Under the emergency stop button of an outdoor robot, a closed floor must keep rain out of the electronics below. It joins, watertight, the lower edge of an ASA collar: a ring 2 mm thick and 53.2 × 97.2 mm outside, with corners of 23.6 mm radius, whose edge is the datum plane. The button's lower face, 42.8 × 86.8 mm, rests 2 mm below that plane and must stop after 6 mm of travel, even under a 200 N push. Two springs, 7.6 mm inside, stand at ±16 mm on the long axis with their feet 8 mm below the plane. A sensor board hangs underneath on 2.9 mm screws at the same two places, its top 12 mm below the plane, and reads magnets in the button at ±29 mm. Rain leaves by a 5 mm tube with a 3.5 mm bore, glued into the wall at one end of the long axis. Volume is 50,000 a year.

The collar is ASA, so a cup moulded in ASA can be welded to it and needs no gasket. Its 2 mm wall meets the ring edge to edge. The weld runs about 250 mm round, so a 200 N push loads it with only 200 / 500 = 0.4 MPa. A hot-plate weld takes about 0.5 mm off each edge, so a wall that only reached the plane would let the floor rise 1 mm and stop the button after 5 mm. The wall is therefore moulded with 1 mm of stock at its upper edge, which stands 1 mm above the plane until it is welded.

With that stock melted away, the floor lies 8 mm below the plane, where it stops the button after 6 mm. It is 2 mm thick and plastic, so the sensors read the magnets through it without a hole. Two 7 mm posts centre the springs. The board's screw holes run up inside the same posts and end blind, so no water follows a screw.

The drain hole is set so the tube's bore is level with the floor, and no sill holds water back. The floor itself has no fall, so some water stays under the button until the robot leans toward the tube. Small radii in the corners leave the button's edge free to reach the floor.

CAD program (CadQuery, mm):

```python
"""Stop cup. Closes the deck under the button and carries its sensor board.

Drawn in its place in the robot, z up: the collar's edge, the datum plane, is at z = 216 (STOP_Z),
the cup's centre at x = 300, y = -70 (STOP_AT), and its long axis runs along y.
"""

import math
import cadquery as cq

DRAFT = math.tan(math.radians(1))
PILOT = {2.9: 2.3, 3.5: 2.8, 4.2: 3.3, 4.8: 3.8}  # holes for thread-forming screws
STOP_AT = (300, -70)
STOP_SIZE = (38, 82)
STOP_Z = 216
STOP_TRAVEL = 6
WELD_STOCK = 1  # the wall is moulded taller by this: the weld melts 0.5 off its edge and 0.5 off the collar's
STOP_FLOOR, STOP_FILLET = STOP_Z - 2 - STOP_TRAVEL, 1  # in the corners of button and cup
STOP_POSTS = [(0, -16), (0, 16)]
DRAIN, DRAIN_Y = (3.5, 5), (-116.5, -128)  # tube from the cup's floor out through the deck's wall


def stop_outline(grow=0):
    return (
        cq.Sketch()
        .rect(STOP_SIZE[0] + 2 * grow, STOP_SIZE[1] + 2 * grow)
        .vertices()
        .fillet(16 + grow)
    )


def tapered(bottom, top, radius):
    """A solid on the stop's outline between two levels (z, grow), with the rim of its lowest face rounded."""
    return (
        cq.Workplane("XY", origin=(*STOP_AT, bottom[0]))
        .placeSketch(
            stop_outline(bottom[1]),
            stop_outline(top[1]).moved(cq.Location(cq.Vector(0, 0, top[0] - bottom[0]))),
        )
        .loft(ruled=True)
        .faces("<Z")
        .edges()
        .fillet(radius)
    )


def pegs(d, tip, root, draft=0.0):
    """Round bosses or holes at the posts, d across at height tip, widening by draft toward height root."""
    height = abs(root - tip)
    peg = cq.Solid.makeCone(
        d / 2, d / 2 + draft * height, height, cq.Vector(0, 0, tip), cq.Vector(0, 0, root - tip)
    )
    return (
        cq.Workplane("XY", origin=(*STOP_AT, 0))
        .pushPoints(STOP_POSTS)
        .eachpoint(lambda loc: peg.moved(loc), True)
    )


STOP_BOARD_TOP = STOP_FLOOR - 4

cup = tapered((STOP_FLOOR - 2, 7.4), (STOP_Z + WELD_STOCK, 7.6), 2 * STOP_FILLET)
cavity = tapered((STOP_FLOOR, 5.4), (STOP_Z + WELD_STOCK, 5.6), STOP_FILLET)

spring_posts = pegs(7, STOP_FLOOR + 7, STOP_FLOOR, DRAFT)

# Bosses under the floor, cored for thread-forming screws
screw_bosses = pegs(round(2.1 * 2.9, 1), STOP_BOARD_TOP, STOP_FLOOR - 2, DRAFT)
pilots = pegs(PILOT[2.9] + 0.1, STOP_BOARD_TOP, STOP_FLOOR + 5, -0.6 * DRAFT)

drain_start = DRAIN_Y[0] + 0.3 + STOP_FILLET
drain_hole = (
    cq.Workplane("XZ", origin=(STOP_AT[0], drain_start, STOP_FLOOR + DRAIN[0] / 2))
    .circle((DRAIN[1] + 0.1) / 2)
    .extrude(drain_start - DRAIN_Y[1])
)

result = (
    cup.cut(cavity)
    .union(spring_posts)
    .union(screw_bosses)
    .cut(pilots)
    .cut(drain_hole)
)
```
